The face of a talking toy snaps into its case with four barbed tabs. They need some play to be pushed home, and that play would let the face buzz when the loudspeaker runs. This piece removes the rattle.

- It sits in a round pocket of the case, 14.4 mm across, behind the middle of the face.
- From the pocket's floor to the back of the face is about 2 mm, with the barbs against their catches.
- It must push the face outward all the time, and still let it go in about 0.2 mm further during assembly.
- It must stay in the pocket while the face is fitted.
- Dry rooms; 50,000 a year.

A soft, steady push over a small gap calls for foam. A moulded spring finger would be stiff over 0.2 mm of travel and could buzz itself.

The cushion is a disc 3 mm thick, cut on a steel-rule die from self-adhesive sheet. In the 2 mm gap it is squeezed by about a third. That keeps pressure on the barbs, and there is foam left to give when the face is pushed further in. At 14 mm across it drops into the pocket with 0.2 mm a side, so it centres itself, and its adhesive holds it there until the face is on.

The model, in OpenSCAD:

```openscad
// Visor cushion.

$fn = 96;

CUSHION_D = 14;
CUSHION_T = 3;

cylinder(d = CUSHION_D, h = CUSHION_T);
```
